- Fixed foot of a six-axis welding arm, under its upright first axis. Datum: that axis on the pedestal, x forward.
- Pedestal: M16 threads at (±140, ±140); 10 mm dowels at (105, -145) and (-105, 145).
- Reducer output, facing down at z = 222: 138 mm across, twelve M10 threads on a 108 mm circle. It must keep its grease: of the four M8x1 holes under it, three take plugs and one an 8 mm tube, which leads old grease to a capped M10x1 outlet in the foot.
- Turret: 330 mm across, underside at z = 242, turns ±170°.
- An 18 mm and a 14 mm cable roll round the axis at radii of 128 and 106 mm. They enter through M32 and M25 sockets at the rear, on the face y = 90, beside a 120 x 100 mm circuit board.
- The turret's stop lug strikes a 24 mm pin at (-180, 0) with 15 kN, at z = 210.
- Peak moments: 2.7 kN m, turning and tipping.
- IP56; 150 a year.

The cables need a ring-shaped room round the axis, so the load goes down a column inside it. The column has an outer radius of 89 mm at its foot and a wall of 12 mm, which thickens to 16 mm at the top. Tipping gives it about 11 MPa. The 10 mm outer wall encloses the cables, whose lanes keep 6 mm apart.

This shape, with a connector box behind, suits a sand casting on two cores. Ductile iron is stiff, and weight does no harm here.

The reducer seats 4 mm deep in a bored recess with an O-ring groove. Its screws go in from below, through a 20 mm floor. The foot is 330 mm wide and 22 mm thick, with seats cut for the four screws. While its top is milled, the casting is held from below by four M6 threads in the foot. They are blind, 8 mm deep, and their drill leaves 4.5 mm of the 16 mm floor. Holes right through would open into the cables' room with only the pedestal's dry face to cover them, and miss IP56. The two M6 threads for the cables' clamps do run through the floor: their screws must be set in threadlocker, which seals them.

The stop pin is pressed into a boss 36 mm deep. At 15 kN and a 22 mm lever the pin bears about 240 MPa, so it bends in a worse blow and spares the casting.

The part in build123d (millimetres):

```python
"""Base."""

import math
from collections import namedtuple
from functools import cache
from build123d import *

PITCH = {3: 0.5, 4: 0.7, 5: 0.8, 6: 1, 8: 1.25, 10: 1.5, 12: 1.75, 16: 2, 24: 3}
CLEARANCE = {3: 3.4, 4: 4.5, 5: 5.5, 6: 6.6, 8: 9, 10: 11, 12: 13.5, 16: 17.5, 24: 26}
PRESS = 0.03  # a hole into which a dowel is pressed is reamed so much under; the other end slips into H7
BIG_DOWEL = (10, 24)
GAUGE, GAUGE_DEPTH = 6, 6  # each axis is mastered by a gauge whose two pins enter a pair of H7 holes, one in each link, at its zero
GROOVE_W, GROOVE_DEPTH = 3.2, 1.5  # squeezes a 2 mm O-ring by a quarter
LEAD_IN = 0.6  # chamfer at the mouth of the reducer's recess and of the stop pin's bore
REAMER_ROOM = 0.55  # a drill goes so much deeper than the reamer after it
STOCK, DRAFT, LEAST_DRAFT = 4, 1.5, 1.1  # castings: machining stock, and draft in degrees


def ring(d, count, start=0, centre=(0, 0)):
    """Places on a bolt circle."""
    turns = [math.radians(start + 360 * k / count) for k in range(count)]
    return [(centre[0] + d / 2 * math.cos(t), centre[1] + d / 2 * math.sin(t)) for t in turns]


def grid(across, along):
    return [(a, b) for a in across for b in along]


def both(size, centre=0):
    return (centre - size, centre + size)


Cycloid = namedtuple("Cycloid", "d spigot spigot_length flange length web out case_circle case_bolt out_circle out_bolt gear ratio rating grams")
BIG_RV = Cycloid(203, 160, 14, 22, 58, 24, 138, 184, 8, 108, 10, 36, 121, "size 110, 1080 N m", 14500)  # J1, J2
RV_BOLTS, RV_PILOT, RV_ORING = 12, 4, 56  # screws in each circle; how deep the output sits in its link; the O-ring under the output
BASE_D, BASE_H, BASE_WALL, FOOT_SQUARE, FOOT_T, BASE_PARTING, TROUGH_FLOOR = 318, 240, 10, 330, 22, -2, 16
BASE_SCREWS = grid(both(140), both(140))
BASE_DOWELS = [(105, -145), (-105, 145)]
BOX_BACK, BOX_Y, BOX_H = -200, 90, 190  # connector box
BOX_SCREWS = grid(both(81), (25, 95, 165))
POWER_THREAD, SIGNAL_THREAD = 32, 25
SOCKETS = {POWER_THREAD: (-172, 65), SIGNAL_THREAD: (-172, 130)}  # on the box's far side
STOP_AT, BASE_EARTH, BASE_GAUGE = (-180, 0), (-172, 166), (0, 200)
STOP_PIN = 24
STOP_SLEEVE = 28
STOP_BOSS = 36
POWER_CLAMP, SIGNAL_CLAMP = (106, 250), (126, 272)  # radius and angle of their screws in the trough
DRAIN_Z, DRAIN_TUBE, DRAIN_FACE = 8.5, 8, FOOT_SQUARE / 2 - 2  # J1's old grease leaves at the foot's far side
J1_MOUNT = 280  # the reducer's flange against the turret
J1_OUT = J1_MOUNT - BIG_RV.length
J1_HEADS = J1_OUT - 20
CUT = Mode.SUBTRACT
X, Y, Z = Vector(1, 0, 0), Vector(0, 1, 0), Vector(0, 0, 1)
AXES = {"X": (X, Y, Z), "Y": (Y, X, Z), "Z": (Z, X, Y)}
SKETCH_PLANE = {"X": Plane.YZ, "Y": Plane.XZ, "Z": Plane.XY}
CENTRE = [(0, 0)]


def sign(way):
    return 1 if way[0] == "+" else -1


def spot(way, level, at=(0, 0)):
    """The plane at a place on a face, with its z out of the face."""
    normal, u, v = AXES[way[1]]
    return Plane(normal * level + u * at[0] + v * at[1], x_dir=u, z_dir=normal * sign(way))


def outline(*corners):
    """A polygon through corners (a, b), or (a, b, radius) where one is rounded."""
    points, runs = [Vector(c[0], c[1]) for c in corners], []
    for k, corner in enumerate(corners):
        here = points[k]
        if len(corner) == 2:
            runs.append([here])
            continue
        back, on = (points[k - 1] - here).normalized(), (points[(k + 1) % len(points)] - here).normalized()
        half, radius = math.radians(back.get_angle(on)) / 2, corner[2]
        leg = radius / math.tan(half)
        runs.append([here + back * leg, here + (back + on).normalized() * (radius / math.sin(half) - radius), here + on * leg])
    return joined(runs)


def joined(runs):
    """The face inside a row of points and three-point arcs, with straight lines between them."""
    edges = []
    for run, following in zip(runs, runs[1:] + runs[:1]):
        if len(run) == 3:
            edges.append(Edge.make_three_point_arc(*run))
        if (following[0] - run[-1]).length > 1e-6:
            edges.append(Edge.make_line(run[-1], following[0]))
    return Face(Wire(edges))


def rectangle(across, along, radius=0):
    corners = [(across[0], along[0]), (across[1], along[0]), (across[1], along[1]), (across[0], along[1])]
    return outline(*[(*c, radius) if radius else c for c in corners])


def disc(d, at=(0, 0)):
    return Face(Wire.make_circle(d / 2, Plane((*at, 0))))


def placed(axis, level, sketch):
    return (SKETCH_PLANE[axis] * sketch).moved(Location(AXES[axis][0] * level))


def prism(axis, sketch, low, high, mode=Mode.ADD):
    """Extrudes a sketch, or a list of them, along an axis."""
    extrude([placed(axis, low, s) for s in (sketch if isinstance(sketch, list) else [sketch])], amount=high - low, dir=AXES[axis][0], mode=mode)


def rods(axis, d, low, high, at=CENTRE, mode=Mode.ADD):
    prism(axis, [disc(d, p) for p in at], low, high, mode)


def turned(axis, profile, at=(0, 0), mode=Mode.ADD):
    """Revolves a profile of (radius, level) corners about an axis."""
    plane = spot("+" + axis, 0, at)
    revolve(plane * (Plane.XZ * outline(*profile)), Axis(plane.origin, plane.z_dir), mode=mode)


def sleeve(bore, d, low, high):
    return [(bore / 2, low), (d / 2, low), (d / 2, high), (bore / 2, high)]


def drafted(axis, sketch, low, parting, high, edge=0, draft=DRAFT):
    """A lump of a casting: the sketch at the parting, tapering to both sides, with its ends rounded."""
    face, along = placed(axis, parting, sketch), AXES[axis][0]
    face = face if face.normal_at().dot(along) > 0 else -face
    with BuildPart() as lump:
        for side, length in ((face, high - parting), (-face, parting - low)):
            if length:
                extrude(side, amount=length, taper=draft)
        if edge:
            ends = [f for f in lump.faces().filter_by(Axis((0, 0, 0), along)) if abs(f.center().dot(along) - parting) > 1e-3]
            fillet([e for f in ends for e in f.edges()], edge)
    return lump.part


Holes = namedtuple("Holes", "way level at d depth pitch reamed sink", defaults=(0, False, 0))
Seat = namedtuple("Seat", "way floor at d height mouth", defaults=(None,))  # mouth: the level at which a fit has its lead-in
Chamfer = namedtuple("Chamfer", "way level at d")  # the lead-in at the mouth of a bore
Groove = namedtuple("Groove", "way level at bore")  # for an O-ring of that bore, in a face
Flat = namedtuple("Flat", "way floor across along height radius", defaults=(10,))


def tapped(way, level, at, size, depth, pitch=None):
    return Holes(way, level, at, size, depth, pitch or PITCH[size])


def tapped_through(way, level, at, size, wall, pitch=None):
    return tapped(way, level, at, size, wall + 2 * (pitch or PITCH[size]), pitch)


def cleared(way, level, at, size, wall):
    return Holes(way, level, at, CLEARANCE[size], wall + 0.5)


def doweled(way, level, at, pressed):
    """Holes for the large dowels."""
    d, length = BIG_DOWEL
    return Holes(way, level, at, d - PRESS * pressed, length / 2 + (not pressed), reamed=True, sink=d + 1)


def gauged(way, level, at, depth=GAUGE_DEPTH):
    return Holes(way, level, [at], GAUGE, depth, reamed=True)


def drill_of(holes):
    """The drill's diameter, and how deep its full diameter goes."""
    if holes.pitch:
        return round(holes.d - holes.pitch + 0.01, 1), holes.depth + 2 * holes.pitch
    return (round(holes.d - (0.2 if holes.d <= 13 else 0.5), 1), holes.depth + REAMER_ROOM) if holes.reamed else (holes.d, holes.depth)


def machine(features):
    """Cuts holes, seats and flats into the piece that is being built."""
    for f in features:
        if isinstance(f, Flat):
            prism(f.way[1], rectangle(f.across, f.along, f.radius), *sorted((f.floor, f.floor + f.height * sign(f.way))), CUT)
            continue
        r = f.bore / 2 + 1 if isinstance(f, Groove) else f.d / 2
        if isinstance(f, Groove):
            level, profile = f.level, sleeve(2 * r - GROOVE_W, 2 * r + GROOVE_W, -GROOVE_DEPTH, 0)
        elif isinstance(f, Chamfer):
            level, profile = f.level, [(0, 0), (r + LEAD_IN, 0), (r - LEAD_IN, -2 * LEAD_IN), (0, -2 * LEAD_IN)]
        elif isinstance(f, Seat):
            level, profile = f.floor, [(0, 0), (r, 0), (r, f.height), (0, f.height)]
            if f.mouth is not None:
                deep = abs(f.mouth - f.floor)
                profile = [(0, 0), (r, 0), (r, deep - LEAD_IN), (r + LEAD_IN, deep), (0, deep)]
        else:
            level, (drill, deep) = f.level, drill_of(f)
            mouth = [(f.sink / 2, 0), (r, r - f.sink / 2)] if f.sink else [(r, 0)]
            step = [(drill / 2, -f.depth), (drill / 2, -deep)] if deep > f.depth else []
            profile = [(0, 0), *mouth, (r, -f.depth), *step, (0, -deep - 0.3 * drill)]
        cutter = Solid.revolve(Plane.XZ * outline(*profile), 360, Axis.Z)
        with Locations(*[spot(f.way, level, p).location for p in f.at]):
            add(cutter, mode=CUT)


def out_bolts(reducer, centre=(0, 0)):
    return ring(reducer.out_circle, RV_BOLTS, 15, centre)


@cache
def base_outside():
    lean = (BASE_H - FOOT_T) * math.tan(math.radians(LEAST_DRAFT))
    with BuildPart() as part:
        add(drafted("Z", rectangle(both(FOOT_SQUARE / 2), both(FOOT_SQUARE / 2), 26), -STOCK, BASE_PARTING, FOOT_T))
        turned("Z", [(0, 5), (BASE_D / 2 + 4, 5), (BASE_D / 2 + 4, FOOT_T - 1), (BASE_D / 2, FOOT_T + 5), (BASE_D / 2 - lean, BASE_H + STOCK), (0, BASE_H + STOCK)])
        add(drafted("Z", rectangle((BOX_BACK - STOCK - 2, -100), both(BOX_Y + STOCK + 2), 10), -STOCK, BASE_PARTING, BOX_H, draft=LEAST_DRAFT))
    return part.part


@cache
def base_rooms():
    """The trough in which the harness rolls round the column as J1 turns, with the connector box."""
    outer, top = BASE_D / 2 - BASE_WALL, J1_OUT + RV_PILOT + STOCK
    with BuildPart() as trough:
        turned("Z", [(89, TROUGH_FLOOR, 8), (outer, TROUGH_FLOOR, 8), (outer - 4, BASE_H + 10), (0, BASE_H + 10), (0, top), (85, top, 4)])
        prism("X", rectangle(both(BOX_Y - 18), (28, BOX_H - 20), 10), BOX_BACK - 20, -110)
        prism("X", rectangle(both(STOP_PIN), (BOX_H - 2 - STOP_BOSS, BOX_H + 10), 8), BOX_BACK - 20, -outer - 1, CUT)
        rods("Y", 20, outer - 8, outer + 10, [BASE_GAUGE], CUT)
    with BuildPart() as hollow:
        turned("Z", [(0, -10), (78, -10), (69, J1_HEADS - 3, 5), (0, J1_HEADS - 3)])
    return trough.part, hollow.part


J1_DRAINS = ring(36, 4)
# Threads that hold the casting on the mill's plate. The outer four are blind, since the cables' room lies above them
BASE_FIXTURE = [tapped("-Z", -STOCK, ring(236, 4, 45), 6, STOCK + 8), tapped_through("-Z", J1_HEADS - 3, J1_DRAINS, 8, 31, 1)]
BASE_CUTS = [
    Flat("-Z", 0, (BOX_BACK - 25, FOOT_SQUARE / 2 + 25), both(FOOT_SQUARE / 2 + 15), STOCK + 6),
    Seat("-Z", J1_HEADS, out_bolts(BIG_RV), 18, 8),
    Seat("+Z", BASE_H, CENTRE, BASE_D + 8, STOCK + 1),
    Seat("+Z", J1_OUT + RV_PILOT, CENTRE, 180, STOCK + 1),
    Seat("+Z", J1_OUT, CENTRE, BIG_RV.out, RV_PILOT, J1_OUT + RV_PILOT),
    Groove("+Z", J1_OUT, CENTRE, RV_ORING),
    cleared("+Z", J1_OUT, out_bolts(BIG_RV), 10, J1_OUT - J1_HEADS),
    Seat("+Z", FOOT_T - 2, BASE_SCREWS, 32, 4),
    cleared("-Z", 0, BASE_SCREWS, 16, FOOT_T),
    doweled("-Z", 0, BASE_DOWELS, False),
    tapped_through("-Z", 0, [ring(2 * radius, 1, angle)[0] for radius, angle in (POWER_CLAMP, SIGNAL_CLAMP)], 6, TROUGH_FLOOR),
    Seat("+Z", BOX_H - 2, [STOP_AT], STOP_SLEEVE + 2, 4),
    Holes("+Z", BOX_H - 2, [STOP_AT], STOP_PIN - PRESS, STOP_BOSS + 1, reamed=True),
    Chamfer("+Z", BOX_H - 2, [STOP_AT], STOP_PIN - PRESS),
    Flat("-X", BOX_BACK, both(BOX_Y + 20), (-12, BOX_H + 12), STOCK + 6),
    tapped("-X", BOX_BACK, BOX_SCREWS, 5, 11),
    *[Seat("+Y", BOX_Y, [at], size + 13, 9) for size, at in SOCKETS.items()],
    *[tapped_through("+Y", BOX_Y, [at], size, 18, 1.5) for size, at in SOCKETS.items()],
    Seat("+Y", BOX_Y, [BASE_EARTH], 20, 9),
    tapped("+Y", BOX_Y, [BASE_EARTH], 6, 11),
    Seat("+Y", DRAIN_FACE, [(0, DRAIN_Z)], 15, 4),
    Holes("+Y", DRAIN_FACE, [(0, DRAIN_Z)], DRAIN_TUBE + 1, 88),
    tapped("+Y", DRAIN_FACE, [(0, DRAIN_Z)], 10, 10, 1),
    gauged("+Y", BASE_D / 2 - 3, BASE_GAUGE),
]
outside = base_outside()
rooms = base_rooms()
features = BASE_FIXTURE + BASE_CUTS

with BuildPart() as part:
    add(outside)
    for room in rooms:
        add(room, mode=CUT)
    machine(features)

result = part.part
```
